Two hinged end pieces need joining into a push-pull link for a force-feedback arm. The link's hinges must end up 216 mm apart and parallel.

- Each end piece has a spigot, 7.4 mm in diameter and 12 mm long, behind a 9 mm high shoulder. The shoulders face each other 185 mm apart.
- Each spigot holds a 2.5 mm cross pin 6 mm from its shoulder, parallel to its hinge. The pins set the length; epoxy fills the joints.
- Load: up to 96 N push or pull in use, 340 N in a shove. A sideways shove instead bends it by up to 5.2 N m and twists it by up to 3 N m.
- A parallel rod of 9 mm comes as near as 18.6 mm between centre lines.
- The user's finger moves the link, so it should be light.
- 400 a year, indoors.

A push-pull member that a finger must move wants to be a thin tube. I take 6061 tube, 9 mm outside and 7.5 mm inside, saw it, drill it and black anodise it. The bore leaves 0.05 mm all round the spigots for epoxy, and the outside matches the shoulders' height.

The length is 184.2 mm, so each end stands 0.4 mm short of its shoulder and the saw cut sets nothing. The 2.52 mm cross holes lie 5.6 mm from the ends, 173 mm apart, and are parallel. The pins go in last, once the tube is on both spigots: they slip through these holes and are pressed into the spigots.

Buckling is remote: π² × 69,000 × 167 / 216² gives 2.4 kN against 340 N. If the glue did nothing, a pin would press on the tube's two walls with 340 / (2 × 0.75 × 2.5) = 91 MPa, which it bears. The sideways shove bends it at 5,200 / 37 = 141 MPa. It weighs just under 10 g.

The part in FreeCAD (millimetres):

```python
"""Lower rod."""

import FreeCAD as App
import Part
from FreeCAD import Vector

UPPER_ARM = 216
CROSS_PIN_HOLE = 2.52
ROD_D = 9
ROD_BORE = 7.5
CROSS_PIN_AT = 6
EYE_NOSE = 12
CLEVIS_L = 19
ROD_GAP = 0.4  # from a rod's sawn end to its shoulder, filled with glue, so that the cross pins alone set the length
ROD_HOLE_AT = CROSS_PIN_AT - ROD_GAP
LOWER_ROD_L = UPPER_ARM - EYE_NOSE - CLEVIS_L - 2 * ROD_GAP
RIGHT = Vector(0, -1, 0)

length = LOWER_ROD_L

tube = Part.makeCylinder(ROD_D / 2, length)
tube = tube.cut(Part.makeCylinder(ROD_BORE / 2, length + 2, Vector(0, 0, -1)))
for z in (ROD_HOLE_AT, length - ROD_HOLE_AT):
    tube = tube.cut(Part.makeCylinder(CROSS_PIN_HOLE / 2, 2 * ROD_D, Vector(0, ROD_D, z), RIGHT))

result = tube
Part.show(result)
```
